This ring is the fixed side of a robot joint and the outer race of its only output bearing. Measured back from its mounting face, forty crossed rollers, 2.5 x 2.4 mm, run on a 39 mm circle at 18 mm. The turning part is 42 mm across as far as 15 mm back and 38.6 beyond; behind a joint at 7 mm, a 42 x 45 x 2 lip seal runs on it.

The robot's link bolts to the front with eight M2.5 on a 47 mm circle. At 22 mm sits a gear brim, 50 mm across and 2 thick, then a housing's 50 mm spigot, 2 long. The ring stops 0.65 short of the housing's shoulder, which leaves room for a gasket. Eight M2 screws on a 46.5 mm circle reach 4 mm past the brim, and four 2 mm dowels on it, at 22.5, 157.5, 247.5 and 292.5 degrees, carry a 35 N m knock. The link leaves a 58 mm bore. Grease stays in, splashes out; 1,500 a year.

Race and mount in one piece save a wall, so the ring stays at 52 mm. That makes it bearing steel, turned from tube and drilled and tapped while soft. Only the track is induction hardened, then ground.

A one-piece ring needs a way in for the rollers: a radial 4 mm hole at 67.5 degrees, midway between two screws. A plug closes it, held by a pin from the brim's face, and the track is ground with the plug in place. The pin's hole breaks into a grease groove 4 mm wide, which vents it.

The bore is 43 in front, 0.5 clear of the turning part, with a groove for the seal. It steps to 39.4 beside the track. A 50 mm recess takes brim and spigot and leaves a 1 mm wall. The dowels see 35/(4 x 0.02325) = 376 N each. Their holes are 2.1, to be filled with compound, so that the recess alone centres the gear.

The part in CadQuery (millimetres):

```python
"""Outer ring. The fixed mount, and the outer race of the crossed roller bearing."""

import math
import cadquery as cq

CASE_D = 52
EDGE = 0.3  # chamfer of outside edges and lead-ins
BREAK = 0.2  # chamfer of small edges
SEAM = 0.65
M2, M2_PITCH, M2_CLEAR = 2, 0.4, 2.2
M25, M25_PITCH = 2.5, 0.45
DOWEL_D = 2
DOWEL_DRILL = 1.85
DOWEL_FLOAT = 2.1  # the recess centres the gear; its dowels follow the brim's close holes, and the compound sets round them in these wide ones
DRILL_POINT = 140
MOUNT_PCD, MOUNT_HOLES, MOUNT_SINK_D = 47, 8, 3.2
MOUNT_THREAD_L, MOUNT_DRILL_L = 4, 5
PLATE_D = 42
HOLE_SINK_D = 2.4
SPLINE_AT, SPLINE_W = 1.5, 5.5
BRIM_AT = 22
BRIM_T = 2
BRIM_D = 50
BOLT_PCD, BOLTS = 46.5, 8  # housing and brim to the outer ring
BOLT_THREAD_L = 4.8
BOLT_DRILL_L = 5.6
BRIM_DOWEL_ANGLES, BRIM_DOWEL_DEPTH = (22.5, 157.5, 247.5, 292.5), 5  # they bear 35 N m at 120 MPa; uneven, so the housing goes on one way only
RACE_AT, RACE_D, RACE_GAP = 18, 39, 0.4
ROLLER_D = 2.5
ROLLER_PLAY = 0.01  # rollers are picked by grade to take it up, with a light preload
VEE = (ROLLER_D + ROLLER_PLAY) / math.sqrt(2)  # from the rollers' circle to the root of a track
VEE_MOUTH = VEE - RACE_GAP / 2  # half its width
PLUG_D = 4
PLUG_SINK_D = 4.5
PLUG_ANGLE = 67.5
PLUG_PIN_AT = 14.8  # the plug's pin stands out, to be drawn; brim and housing clear it
INNER_RING_AT = SPLINE_AT + SPLINE_W
INNER_RING_LAND = 8
RING_BORE = 43
GREASE_ROOM_AT, GREASE_ROOM_D, GREASE_ROOM_W = 10, 49.4, 4
RING_STEP_AT = INNER_RING_AT + INNER_RING_LAND + 0.3
OUTPUT_SEAL, OUTPUT_SEAL_AT = (PLATE_D, 45, 2), 7.2
HOUSING_AT = BRIM_AT + BRIM_T
HOUSING_SPIGOT = 2
RING_L = HOUSING_AT + HOUSING_SPIGOT - SEAM
RING_OUTSIDE = [(CASE_D, 0, EDGE), (CASE_D, RING_L, BREAK)]
RING_TRACK = [(RACE_D + RACE_GAP, RACE_AT - VEE_MOUTH), (RACE_D + 2 * VEE, RACE_AT), (RACE_D + RACE_GAP, RACE_AT + VEE_MOUTH)]
RING_INSIDE = [(RING_BORE, 0, BREAK), (RING_BORE, RING_STEP_AT), (RACE_D + RACE_GAP, RING_STEP_AT, BREAK), *RING_TRACK,
               (RACE_D + RACE_GAP, BRIM_AT, BREAK), (BRIM_D, BRIM_AT), (BRIM_D, RING_L, EDGE)]


def polar(radius, angle):
    return radius * math.cos(math.radians(angle)), radius * math.sin(math.radians(angle))


def pattern(pcd, count):
    return [polar(pcd / 2, 360 * k / count) for k in range(count)]


def chamfered(outside, inside):
    """The outline of a half section as (diameter, z), with each chamfer's two ends in place of its corner."""
    loop, outline = outside + inside[::-1], []
    for k, (d, z, *size) in enumerate(loop):
        if not size:
            outline.append((d, z))
            continue
        for other in (loop[k - 1], loop[(k + 1) % len(loop)]):
            way = cq.Vector((other[0] - d) / 2, other[1] - z, 0).normalized()
            outline.append((d + 2 * size[0] * way.x, z + size[0] * way.y))
    return outline


def turned(outline):
    """A half section, given as (diameter, z), revolved about the z axis."""
    return cq.Workplane("XZ").polyline([(d / 2, z) for d, z in outline]).close().revolve(360, (0, 0, 0), (0, 1, 0))


def band(bore, outside, start, width):
    """A plain ring or groove."""
    return cq.Workplane("XY", origin=(0, 0, start)).circle(outside / 2).circle(bore / 2).extrude(width)


def blind_hole(d, depth, drill, drilled, sink):
    """A countersunk hole, tapped or reamed to d, that ends in the drill's point; it goes from z = 0 toward +z."""
    point = drill / 2 / math.tan(math.radians(DRILL_POINT / 2))
    return turned([(0, 0), (sink, 0), (d, (sink - d) / 2), (d, depth), (drill, depth), (drill, drilled), (0, drilled + point)])


def tapped_m2(depth=BOLT_THREAD_L, drilled=BOLT_DRILL_L):
    return blind_hole(M2, depth, M2 - M2_PITCH, drilled, M2_CLEAR)


def drilled_hole(d, depth):
    """A plain countersunk hole that ends in the drill's point; it goes from z = 0 toward +z."""
    point = d / 2 / math.tan(math.radians(DRILL_POINT / 2))
    return turned([(0, 0), (HOLE_SINK_D, 0), (d, (HOLE_SINK_D - d) / 2), (d, depth), (0, depth + point)])


def from_front(hole, z, spots):
    tool = hole.val()
    return cq.Workplane("XY", origin=(0, 0, z)).pushPoints(spots).eachpoint(lambda spot: tool.moved(spot), True)


def from_rear(hole, z, spots):
    return from_front(hole.rotate((0, 0, 0), (1, 0, 0), 180), z, spots)


MOUNT_SPOTS = pattern(MOUNT_PCD, MOUNT_HOLES)
BOLT_SPOTS = pattern(BOLT_PCD, BOLTS)
PLUG_PIN_SPOT = polar(BOLT_PCD / 2, PLUG_ANGLE)
BRIM_DOWEL_SPOTS = [polar(BOLT_PCD / 2, angle) for angle in BRIM_DOWEL_ANGLES]
PLUG_PIN_DEPTH = BRIM_AT - PLUG_PIN_AT + BREAK
PLUG_PIN_DRILL_L = BRIM_AT - GREASE_ROOM_AT - GREASE_ROOM_W + EDGE  # through to the grease room, which vents it

plug_plane = cq.Plane(origin=(*polar(CASE_D / 2, PLUG_ANGLE), RACE_AT), xDir=(0, 0, 1), normal=(*polar(1, PLUG_ANGLE), 0))

result = (
    turned(chamfered(RING_OUTSIDE, RING_INSIDE))
    .cut(band(RING_BORE - 1, OUTPUT_SEAL[1], OUTPUT_SEAL_AT, OUTPUT_SEAL[2]))
    .cut(band(RING_BORE - 1, GREASE_ROOM_D, GREASE_ROOM_AT, GREASE_ROOM_W))
    # M2.5 to the robot's link
    .cut(from_front(blind_hole(M25, MOUNT_THREAD_L, M25 - M25_PITCH, MOUNT_DRILL_L, MOUNT_SINK_D), 0, MOUNT_SPOTS))
    .cut(from_rear(tapped_m2(), BRIM_AT, BOLT_SPOTS))
    # filling hole for the rollers
    .copyWorkplane(cq.Workplane(plug_plane))
    .cskHole(PLUG_D, PLUG_SINK_D, 90, depth=CASE_D / 2)
    .cut(from_rear(blind_hole(DOWEL_D, PLUG_PIN_DEPTH, DOWEL_DRILL, PLUG_PIN_DRILL_L, M2_CLEAR), BRIM_AT, [PLUG_PIN_SPOT]))
    .cut(from_rear(drilled_hole(DOWEL_FLOAT, BRIM_DOWEL_DEPTH), BRIM_AT, BRIM_DOWEL_SPOTS))
)
```
